- Closes the front of a servo motor, carries its fixed bearing and bolts it to the machine.
- Datum: mounting face, z = 0, positive into the motor. Angles are seen from the rear.
- Machine: 80 mm square, pilot 70 h7 and 3 high, four 6 mm holes on a 90 circle at 45 degrees.
- Shaft seal 47 x 7, from z = -3 to 4.
- Bearing 47 x 14, from z = 6 to 20; its outer ring may not move either way. A shaft circlip 27 across turns at z = 4.8 to 6.
- Housing: face at z = 8, bore 75, M4 threads 12 deep on an 84 circle at 58.5 degrees and every 90. The joint must be watertight.
- The winding's insulation starts at z = 26.4.
- Loads: 506 N across the bearing, 207 N outward, 87 N inward, 9.6 N m.
- Runs at up to 100 °C.
- 10,000 a year.

The shape is a plate with a deep boss and many pockets, so at 10,000 a year it is die-cast in A380 and turned where it locates something.

The bearing boss is 54 mm across, which leaves a 3.5 mm wall, and ends at z = 25, short of the winding. A pocket round it keeps the casting thin, and eight ribs tie boss and rim together. A 2 mm lip between seal and bearing stops the outer ring in front; a groove takes a circlip behind it. The seat is bored to 47.02 for retaining compound, because aluminium grows about 0.04 mm away from the steel ring at 100 °C.

The spigot is 74.97 mm across and 4.5 mm long, with a groove for a 1.5 mm O-ring, squeezed 20%. Four notches, 5 mm deep, sink the M4 heads below the mounting face and leave 3 mm under them.

The part in CadQuery (millimetres):

```python
"""Front flange."""

import math
import cadquery as cq

FRAME = 80
FLANGE_R = 6
FLANGE_T = 8
PILOT_D, PILOT_H = 70, 3
MOUNT_PCD, MOUNT_D, MOUNT_SINK = 90, 6, 7.5
TIE_PCD = 84
TIE_ANGLE = 58.5
NOTCH_W, NOTCH_DEEP = 9.6, 5  # room for the front screw heads
STOCK, DRAFT, CORE_DRAFT, ROOT_R = 0.5, 1.5, 3, 0.8  # die castings: machining stock, outer and inner draft, inside corners
CLEAR = {2.5: 2.9, 3: 3.4, 4: 4.5}  # clearance holes
FRONT_BORE = 75
SPIGOT_H, SPIGOT_PLAY, LEAD_IN = 4.5, 0.03, 0.5
RING_GROOVE_W = 2
RING_GROOVE_DEEP = 1.2
RING_LAND = 1
SEAL_D, SEAL_W = 47, 7  # DIN 3760 lip seal
FRONT_BEARING, FRONT_Z = (20, 47, 14), 6  # 6204, fixed
FRONT_SEAT = FRONT_BEARING[1] + 0.02  # 47 G6: retaining compound fills the play
FRONT_END = FRONT_Z + FRONT_BEARING[2]
FRONT_BOSS_D, FRONT_BOSS_END, FLANGE_LIP_D, FLANGE_FLOOR, FLANGE_FLOOR_RISE, FLANGE_POCKET_D = 54, 25, 40, 0.5, 2, 68
BORE_CLIP_D = 49.5
BORE_CLIP_SLOT = 1.85


def tan(degrees):
    return math.tan(math.radians(degrees))


def polar(r, degrees):
    return r * math.cos(math.radians(degrees)), r * math.sin(math.radians(degrees))


def turned(points):
    """A half section (r, z) revolved about the Z axis."""
    return cq.Workplane("XZ").polyline(points).close().revolve(360, (0, 0, 0), (0, 1, 0))


def spigot(bore, root, way):
    """Half section of a spigot with its O-ring groove, from the root to the tip."""
    r, floor = (bore - SPIGOT_PLAY) / 2, bore / 2 - RING_GROOVE_DEEP
    steps = [(r, 0), (r, RING_LAND), (floor, RING_LAND), (floor, RING_LAND + RING_GROOVE_W), (r, RING_LAND + RING_GROOVE_W),
             (r, SPIGOT_H - LEAD_IN), (r - LEAD_IN, SPIGOT_H)]
    return [(x, root + way * z) for x, z in steps]


def flange_casting():
    parting, front, pilot = FLANGE_T + STOCK, -STOCK, -PILOT_H - STOCK
    boss_end = FRONT_BOSS_END + STOCK
    outline = cq.Sketch().rect(FRAME, FRAME).vertices().fillet(FLANGE_R)
    casting = cq.Workplane("XY", origin=(0, 0, parting)).placeSketch(outline).extrude(front - parting, taper=DRAFT)
    core = cq.Workplane("XY", origin=(0, 0, pilot)).circle(FRONT_BORE / 2 + STOCK).extrude(boss_end - pilot)
    casting = casting.union(core)

    # ribbed pocket round the bearing boss
    high = boss_end - FLANGE_FLOOR
    ribs = (
        cq.Workplane("XY", origin=(0, 0, FLANGE_FLOOR))
        .polarArray(FLANGE_POCKET_D / 2 - 4, 22.5, 360, 8)
        .rect(12, 3)
        .extrude(FLANGE_T - FLANGE_FLOOR, taper=CORE_DRAFT)
    )
    pocket = (
        turned([(FRONT_BOSS_D / 2 + high * tan(DRAFT), FLANGE_FLOOR), (FLANGE_POCKET_D / 2, FLANGE_FLOOR + FLANGE_FLOOR_RISE),
                (FLANGE_POCKET_D / 2 + high * tan(CORE_DRAFT), boss_end), (FRONT_BOSS_D / 2, boss_end)])
        .cut(ribs)
        .edges()
        .filter(lambda e: e.Center().z < FLANGE_T - 1)
        .fillet(ROOT_R)
    )
    casting = casting.cut(pocket)

    x, y = polar(TIE_PCD / 2, TIE_ANGLE)
    notch = (
        cq.Workplane("XY", origin=(0, 0, NOTCH_DEEP))
        .center(x, y + NOTCH_W / 2)
        .slot2D(2 * NOTCH_W - 0.6, NOTCH_W - 0.6, 90)
        .extrude(pilot - NOTCH_DEEP, taper=-CORE_DRAFT)
    )
    for i in range(4):
        casting = casting.cut(notch.rotate((0, 0, 0), (0, 0, 1), 90 * i))
    return casting


def flange_front():
    """Turned outline of the pilot and the mounting face."""
    return [(PILOT_D / 2 - LEAD_IN, -PILOT_H), (PILOT_D / 2, LEAD_IN - PILOT_H), (PILOT_D / 2, 0)]


def seal_bore():
    floor = SEAL_W - PILOT_H
    return [(SEAL_D / 2 + 0.3, -PILOT_H), (SEAL_D / 2, 0.8 - PILOT_H), (SEAL_D / 2, floor), (FLANGE_LIP_D / 2, floor), (FLANGE_LIP_D / 2, FRONT_Z)]


def front_bearing_bore():
    r = FRONT_SEAT / 2
    return [(r + LEAD_IN, FRONT_BOSS_END), (r, FRONT_BOSS_END - LEAD_IN), (r, FRONT_Z), (FLANGE_LIP_D / 2, FRONT_Z)]


rim = spigot(FRONT_BORE, FLANGE_T, 1)
machined = turned([*flange_front(), (FRAME, 0), (FRAME, FLANGE_T), *rim, (FRONT_BOSS_D / 2 + 2, rim[-1][1]),
                   (FRONT_BOSS_D / 2 + 2, FRONT_BOSS_END), *front_bearing_bore(), *seal_bore()[-2::-1]])
clip_slot = cq.Workplane("XY", origin=(0, 0, FRONT_END)).circle(BORE_CLIP_D / 2).extrude(BORE_CLIP_SLOT)

flange = (
    flange_casting()
    .intersect(machined)
    .cut(clip_slot)
    # mounting screws, sunk from the front
    .copyWorkplane(cq.Workplane("YX"))
    .polarArray(MOUNT_PCD / 2, 45, 360, 4)
    .cskHole(MOUNT_D, MOUNT_SINK, 90)
    # tie screws
    .copyWorkplane(cq.Workplane("XY", origin=(0, 0, FLANGE_T)))
    .polarArray(TIE_PCD / 2, TIE_ANGLE, 360, 4)
    .hole(CLEAR[4])
)

result = flange
```
